Design the cover that closes the front of a driverless vehicle above its laser scanner's slot. x runs forward and y sideways from the vehicle's middle; z is height above the floor.

- The top plate, z 272 to 282, has its front edge at x 386, its sides at y ±276 and corners of R81. The cover surrounds it and stays inside a 780 x 560 outline with R85 corners.
- Four M5 spacers hang from the plate and end at z 233, at (340, ±110) and (190, ±235).
- Side skins begin at x 139.5.
- Two 20 mm square posts pass through at (258.5, ±45), with cables between them.
- The scanner's window tops out at z 228 and must see out below the cover.
- A depth camera looks forward through a window 83.4 wide, z 243.3 to 252.7.
- Two radio antennas, 16 x 50 x 24, sit inside at (372, ±85).

Loads are knocks only. 60 a year, painted to match the skins.

Radio has to pass, so sheet metal is out. For 60 large, shallow shells a year I vacuum-form 3 mm ABS, which needs one simple mould.

The shape is a tray that is open at the top. Its floor lies at z 230, 2 above the scanner's window, and is the roof of the slot. The floor rests against the four spacers and takes M5 screws from below. The walls rise to 281.5 round the top plate's edge with about 1 mm of gap, and lean 1.1° so that the part leaves the mould. The lower outside edge has a 4 mm radius.

After forming, the shell is trimmed at x 140.5, which leaves a 1 mm seam to the skins. A router in a fixture cuts the rest: an 84 x 10 window for the camera, four 5.5 mm holes, and a notch 116 wide that runs forward to x 272 and clears the posts by 2 mm or more. Camera and antennas are glued inside.

CAD program (build123d, mm):

```python
"""Brow."""

import math
from build123d import *

CLEAR = {3: 3.4, 4: 4.5, 5: 5.5, 6: 6.6, 8: 9, 10: 11}
LENGTH = 780
WIDTH = 560
CORNER = 85
NOSE_X, SIDE_Y = LENGTH / 2, WIDTH / 2
BASE_TOP = 282
SEAM_X = 140
SLOT_Z = (183, 230)
SHELL = 3
NOTCH_X = (371, 272)
NOTCH_Y = 58
FORM_DRAFT = 1.1  # degrees that the walls lean
BROW_POSTS = ((340, 110), (190, 235))
EYE_W, EYE_Z = 84, (243, 253)  # window of the obstacle camera
DOWN = (Align.CENTER, Align.CENTER, Align.MAX)
CUT = Mode.SUBTRACT
FLIP = Rot(180, 0, 0)


def block(x, y, z, mode=Mode.ADD, r=0, axis=Axis.Z):
    """A box between two values on each axis; r rounds its edges along the axis."""
    lo = [min(v) for v in (x, y, z)]
    box = Solid.make_box(*(max(v) - min(v) for v in (x, y, z)), Plane(lo))
    add(box.fillet(r, box.edges().filter_by(axis)) if r else box, mode=mode)


def both(size, middle=0):
    return middle - size / 2, middle + size / 2


def mirrored(half):
    """A closed outline from its half on +y."""
    return [*half, *[(c[0], -c[1], *c[2:]) for c in half[::-1]]]


def holes(places, d, depth):
    """Holes down the -z of each place."""
    with Locations(*places):
        Cylinder(d / 2, depth, align=DOWN, mode=CUT)


def grid(xs, ys, z, flip=False):
    return [Pos(x, y, z) * (FLIP if flip else Pos()) for x in xs for y in ys]


def pair(v):
    return -v, v


def spread(points, z, flip=False):
    return [p for x, y in points for p in grid([x], pair(y), z, flip)]


def nose_body(*rows):
    """The nose's outline at each (height, inset), run on behind the seam."""
    with BuildPart() as body:
        for z, inset in rows:
            with BuildSketch(Plane.XY.offset(z)) as outline:
                Polygon(*mirrored([(SEAM_X - 100 + inset, SIDE_Y - inset), (NOSE_X - inset, SIDE_Y - inset)]), align=None)
                fillet(outline.vertices().group_by(Axis.X)[-1], CORNER - inset)
        loft(ruled=True)
    return body.part


def brow_row(z, inset=0):
    return z, inset + (BASE_TOP - z) * math.tan(math.radians(FORM_DRAFT))


def brow_room():
    return nose_body(brow_row(SLOT_Z[1] + SHELL, SHELL), brow_row(BASE_TOP + 8, SHELL))


with BuildPart() as brow:
    add(nose_body(brow_row(SLOT_Z[1]), brow_row(BASE_TOP - 0.5)))
    fillet(brow.edges().group_by(Axis.Z)[0].filter_by(lambda e: e.center().X > SEAM_X - 20), SHELL + 1)
    add(brow_room(), mode=CUT)
    split(bisect_by=Plane.YZ.offset(SEAM_X + 0.5))
    block((0, NOTCH_X[1]), both(2 * NOTCH_Y), (SLOT_Z[1], SLOT_Z[1] + 10), CUT, r=6)
    block((NOSE_X - 10, NOSE_X), both(EYE_W), EYE_Z, CUT, r=4.5, axis=Axis.X)
    holes(spread(BROW_POSTS, SLOT_Z[1], True), CLEAR[5], SHELL)

result = brow.part
```
